Two of these, face to face, make the body of a hygienic butterfly valve: 6,000 a year. One shape should serve both sides. Zero is the pipe's axis at the joint face.

- Pipe end: ISO 2852 ferrule, 50.5 mm across, rim 2.85 mm, 20 degree back, gasket groove on 43.5 mm; tube 32 x 1.5. At most 37.5 mm from the joint.
- Rubber seat: 40 mm across, 9 mm deep in each half, with a lip on a 35.5 mm circle reaching 10.5 mm.
- Stem: 12.9 mm, in the joint plane, leaving downward; its upper end stops at 29 mm. Bushes 16 mm across lie from 20 to 29 mm above and below.
- Coupling: top at 39 mm below the axis.
- Bracket: on the outer face at 10 mm, by M6 bolts 23.7 mm to each side and below, cut out to 54.5 mm round the axis.

Loads are 10 bar and 20 N m about the stem. Cleaning reaches 85 °C; wetted surfaces Ra 0.8 µm.

Product and hot cleaning call for 316. At 6,000 a year a forging saves much turning; it is then turned from both sides, milled and polished.

The flange is 78 mm across and 10 mm thick, as the bracket asks. The lip's groove reaches 10.5 mm and would break through it, so a 51.5 mm hub raises the back to 13 mm and leaves 2.5 mm. The neck is 32 mm outside a 29 mm bore, blended with 3 mm radii, and the ferrule ends at 33.5 mm.

Each half holds half of the stem's channel, 13.6 mm across. It is open below and blind above, with 16 mm seats that end in square shoulders at 29 mm for the bushes.

The lower edge is cut flat at 35.5 mm: the full 39 mm radius would touch the coupling. Four 6.6 mm bolt holes on a 67 mm circle are symmetrical about the stem, so the same part turned round is the other half.

The model, in CadQuery:

```python
"""Body half. Joint face on z = 0, ferrule up, the stem leaves toward -y."""

from math import cos, isclose, radians, sin, tan
import cadquery as cq

EDGE = 0.3
BORE, NECK_D, NECK_R, HALF_L = 29, 32, 3, 33.5  # tube 32 x 1.5
FERRULE_D, FERRULE_RIM, FERRULE_TAPER, GASKET_CIRCLE, BEAD_R = 50.5, 2.85, 20, 43.5, 1.5  # clamp ferrule ISO 2852
BODY_D, FLANGE_T, FLAT = 78, 10, 35.5
HUB_D, HUB_H, HUB_R = 51.5, 13, 1
BOLT_CIRCLE, BOLT_HOLE = 67, 6.6
BOLT_XY = BOLT_CIRCLE / 2 * cos(radians(45))
RECESS_D, RECESS_H, LIP_CIRCLE = 40, 9, 35.5  # room of the seat and groove of its lip
CHANNEL_D, BUSH_D, BUSH_END = 13.6, 16, 29  # stem channel, blind at the top


def rims(piece, d, *heights):
    """The round edges of one diameter at these heights."""
    return [e for e in piece.edges("%CIRCLE").vals()
            if isclose(2 * e.radius(), d, abs_tol=1e-6) and any(isclose(e.Center().z, z, abs_tol=1e-6) for z in heights)]


rim_z = HALF_L - FERRULE_RIM
neck_z = rim_z - (FERRULE_D - NECK_D) / 2 * tan(radians(FERRULE_TAPER))
half = (
    cq.Workplane("XZ")
    .polyline([
        (RECESS_D / 2, 0), (BODY_D / 2, 0), (BODY_D / 2, FLANGE_T), (HUB_D / 2, FLANGE_T), (HUB_D / 2, HUB_H), (NECK_D / 2, HUB_H),
        (NECK_D / 2, neck_z), (FERRULE_D / 2, rim_z), (FERRULE_D / 2, HALF_L), (BORE / 2, HALF_L),
        (BORE / 2, RECESS_H), (RECESS_D / 2, RECESS_H),
    ])
    .close()
    .revolve(360, (0, 0, 0), (0, 1, 0))
)
half = half.newObject(rims(half, NECK_D, HUB_H, neck_z)).fillet(NECK_R)
half = half.newObject(rims(half, HUB_D, FLANGE_T)).fillet(HUB_R)
half = half.newObject(
    rims(half, BODY_D, 0, FLANGE_T) + rims(half, HUB_D, HUB_H) + rims(half, FERRULE_D, HALF_L) + rims(half, RECESS_D, 0)
).chamfer(EDGE)

for circle, z in ((GASKET_CIRCLE, HALF_L), (LIP_CIRCLE, RECESS_H)):
    half = half.cut(cq.Workplane(obj=cq.Solid.makeTorus(circle / 2, BEAD_R, cq.Vector(0, 0, z), cq.Vector(0, 0, 1))))

flat = cq.Workplane("XZ").workplane(offset=FLAT).rect(BODY_D, 2 * HALF_L).extrude(BODY_D)
bolts = cq.Workplane("XY").rarray(2 * BOLT_XY, 2 * BOLT_XY, 2, 2).circle(BOLT_HOLE / 2).extrude(HALF_L)

# stem channel, and the bushes' seats with their square shoulders
channel_r = CHANNEL_D / 2
stem = (
    cq.Workplane("XY")
    .moveTo(0, -BODY_D / 2)
    .lineTo(channel_r, -BODY_D / 2)
    .lineTo(channel_r, -BUSH_END)
    .lineTo(BUSH_D / 2, -BUSH_END)
    .lineTo(BUSH_D / 2, BUSH_END)
    .lineTo(channel_r, BUSH_END)
    .threePointArc((channel_r * cos(radians(45)), BUSH_END + channel_r * sin(radians(45))), (0, BUSH_END + channel_r))
    .close()
    .revolve(360, (0, 0, 0), (0, 1, 0))
)

result = half.cut(flat).cut(stem).cut(bolts)
```
